Between a robot's elbow housing and its forearm sits a case that carries three wrist motors and encloses their gears in grease. Its datum is the rear face, on the forearm's axis. Three motor pilots of Ø70, each with four M6 on Ø90, lie on that face at 0 and 84 mm to either side. The middle one belongs to a spacer that carries its motor. The elbow housing offers M12 threads at 88 mm out and 72 up, and at 98 out and 58 down, on both sides, with Ø8 dowels 45 out and 80 up. A reducer with a Ø156 pilot and twelve M8 on Ø174 seats 97 mm ahead. Two Ø116 gears run on the axis, 12 to 42 mm ahead, with Ø60 pinions beside them, whose end screws reach 58 mm ahead. The forearm hangs on that reducer: about 1,000 N·m at rest and up to 3,320 N·m in a hard stop. The housing is 276 mm wide and its top lies 100 mm above the axis; from 76 mm below the axis down, it juts out ahead of the rear face. At the forearm's zero a 4 mm gauge blade enters a notch on top of the case's front end and another in the forearm. Build 300 a year.

The case hangs beyond the elbow joint, so it is aluminium, and a sand casting round one core suits 300 a year.

The core is only as large as the gears need: a flat room 250 mm wide and 84 mm high for the pinions, with a rounder one in the middle for the Ø116 gears. The metal above and below stays solid, and the four M12 bolts run through it for 58 mm. A hard stop pulls on them with about 3,320 / 0.13 = 25.5 kN per row, well within their preload.

The motor wall is 10 mm thick and takes the M6 threads right through. In front a ring with about 18 mm of wall round the pilot holds the reducer's screws. One dowel enters a round hole and the other a slot, so their spacing needs no close tolerance. A grease plug at each side of the front face lets new grease in and old grease out.

CAD program (CadQuery, mm):

```python
"""Gear case.

X runs forward and Z up from the axis of the elbow joint, J3. The datum, the rear face on the forearm's axis, lies at X 78, Z 150.
J4 turns the forearm, J5 tilts the wrist and J6 turns the tool flange."""

import math
import cadquery as cq

ELBOW_UP = 150  # J3 to the forearm's axis
STOCK = 3  # machining allowance
SEAT_PLAY = 0.02  # a seat over 100 is circle-milled to the middle of H7, with the cutter's offset set by gauge
LEAD_IN = 0.8
SLOT_PLAY = 1  # of two dowels, the second enters a slot that leaves this much toward the first and away from it
ZERO_NOTCH = 4
PLUG_M, PLUG_SPOT = 14, 20  # DIN 908 grease plugs

MOTOR_PILOT, MOTOR_PCD, MOTOR_SCREW = 70, 90, 6
J4_PILOT, J4_PCD = 156, 174
ELBOW_W = 276
ELBOW_TOP = 250
ELBOW_SPLIT = 78
ELBOW_FRONT = 150
RING_END = 175
RING_R = 99
CASE_UNDER = 76
CASE_BOLTS, CASE_DOWELS = [(s * y, z) for s in (1, -1) for y, z in ((88, 222), (98, 92))], [(45, 230), (-45, 230)]
WRIST_MODULE = 2
WRIST_TEETH = 56
WRIST_PINION_TEETH = 28
MOTOR_SPREAD = WRIST_MODULE * (WRIST_TEETH + WRIST_PINION_TEETH) / 2
WRIST_MOTORS = [MOTOR_SPREAD, 0, -MOTOR_SPREAD]  # J4, J6, J5
MOTOR_WALL = 10
CASE_PLUGS = [(-114, ELBOW_UP), (114, ELBOW_UP)]  # grease in and out
CASE_PARTING = ELBOW_FRONT - 6
BOLT_SEAT = 136
POINT = math.tan(math.radians(20))  # of a 140 degree drill


def on_axis(x):
    """A sketch plane square to the forearm's axis, with its origin on it."""
    return cq.Workplane("YZ", origin=(x, 0, ELBOW_UP))


def elbow_outline(x, inset):
    w, under, top = ELBOW_W / 2 - inset, CASE_UNDER - 1.5 + inset, ELBOW_TOP - inset
    r, top_r = 14 - inset, 70 - inset
    return (
        cq.Workplane("YZ", origin=(x, 0, 0))
        .moveTo(-w + r, under)
        .lineTo(w - r, under)
        .tangentArcPoint((w, under + r), relative=False)
        .lineTo(w, top - top_r)
        .tangentArcPoint((w - top_r, top), relative=False)
        .lineTo(-w + top_r, top)
        .tangentArcPoint((-w, top - top_r), relative=False)
        .lineTo(-w, under + r)
        .tangentArcPoint((-w + r, under), relative=False)
        .close()
        .val()
    )


def blind_hole(d, depth, core, drilled):
    """The room of a blind hole, down from the origin: d wide to depth, then the drill's core and point."""
    return (
        cq.Workplane("XZ")
        .polyline([(0, 0), (d / 2, 0), (d / 2, -depth), (core / 2, -depth), (core / 2, -drilled), (0, -drilled - core / 2 * POINT)])
        .close()
        .revolve(360, (0, 0, 0), (0, 1, 0))
        .val()
    )


# the casting
levels = [(ELBOW_SPLIT - STOCK, 2.4), (CASE_PARTING, 1), (ELBOW_FRONT - 2, 2.6), (ELBOW_FRONT, 7)]
body = cq.Workplane(obj=cq.Solid.makeLoft([elbow_outline(x, inset) for x, inset in levels], True))
ring = (
    cq.Workplane("XY", origin=(0, 0, ELBOW_UP))
    .polyline([(112, 0), (112, 76), (138, RING_R - 2.7), (CASE_PARTING, RING_R - 2.5), (RING_END + STOCK, RING_R - 3.5), (RING_END + STOCK, 0)])
    .close()
    .revolve(360, (0, 0, 0), (1, 0, 0))
    .edges(cq.selectors.BoxSelector((137, -RING_R, ELBOW_UP - RING_R), (139, RING_R, ELBOW_UP + RING_R)))
    .fillet(6)
)

# the room for the gears
floor = ELBOW_SPLIT + MOTOR_WALL
room_depth = ELBOW_FRONT - 10 - floor
room = (
    on_axis(floor).rect(250, 84).extrude(room_depth).edges("|X").fillet(10)
    .union(on_axis(floor).rect(128, 128).extrude(room_depth).edges("|X").fillet(50))
    .union(on_axis(floor + 1).circle(62).extrude(ELBOW_FRONT - floor))
    .union(on_axis(ELBOW_FRONT - 2).circle(J4_PILOT / 2 - STOCK).extrude(RING_END + STOCK - ELBOW_FRONT + 2))
)
case = body.union(ring).cut(room)

# both faces
case = case.cut(
    cq.Workplane("YZ", origin=(ELBOW_SPLIT, 0, (ELBOW_TOP + CASE_UNDER) / 2))
    .rect(ELBOW_W + 4, ELBOW_TOP - CASE_UNDER + 4)
    .extrude(-STOCK - 1)
)
case = case.cut(on_axis(RING_END).circle(RING_R + 1).extrude(STOCK + 1))

# motor seats and their threads; on the rear face, sketches run (z, y)
rear = cq.Workplane("ZY", origin=(ELBOW_SPLIT, 0, ELBOW_UP))
a = MOTOR_PCD / 2 * math.cos(math.radians(45))
case = (
    case.copyWorkplane(rear)
    .pushPoints([(0, y) for y in WRIST_MOTORS])
    .cskHole(MOTOR_PILOT, MOTOR_PILOT + 2 * LEAD_IN, 90, depth=MOTOR_WALL)
)
case = (
    case.copyWorkplane(rear)
    .pushPoints([(i * a, y + j * a) for y in WRIST_MOTORS for i in (1, -1) for j in (1, -1)])
    .hole(MOTOR_SCREW, MOTOR_WALL)
)

# a reamed hole for the first of two dowels, and a slot in line with it for the second
(y1, z1), (y2, z2) = CASE_DOWELS
reamed = blind_hole(8, 13, 7.8, 15)
case = case.cut(
    cq.Workplane("ZY", origin=(ELBOW_SPLIT, 0, 0))
    .pushPoints([(z1, y1)])
    .eachpoint(lambda loc: reamed.moved(loc), True)
)
case = case.cut(
    cq.Workplane("YZ", origin=(ELBOW_SPLIT, y2, z2))
    .slot2D(2 * SLOT_PLAY + 8 + SEAT_PLAY, 8 + SEAT_PLAY)
    .extrude(13)
)

# the J4 reducer's seat and threads
seat = J4_PILOT + SEAT_PLAY
case = case.copyWorkplane(on_axis(RING_END)).pushPoints([(0, 0)]).cskHole(seat, seat + 2 * LEAD_IN, 90, depth=26)
tapped = blind_hole(8, 19, 6.8, 19 + 2.5 * 1.25)
case = case.cut(
    on_axis(RING_END)
    .polarArray(J4_PCD / 2, 15, 360, 12)
    .eachpoint(lambda loc: tapped.moved(loc), True)
)

# case bolts and grease ports
front = cq.Workplane("YZ", origin=(ELBOW_FRONT, 0, 0))
case = case.copyWorkplane(front).pushPoints(CASE_BOLTS).cboreHole(13.5, 20, ELBOW_FRONT - BOLT_SEAT)
case = case.copyWorkplane(front).pushPoints(CASE_PLUGS).cboreHole(PLUG_M, PLUG_SPOT, 1, depth=10)

# zero notch, one pass of an end mill
case = case.cut(
    cq.Workplane("YZ", origin=(RING_END, 0, ELBOW_UP + RING_R - 1.5))
    .slot2D(5 + ZERO_NOTCH, ZERO_NOTCH, 90)
    .extrude(-8)
)

result = case
```
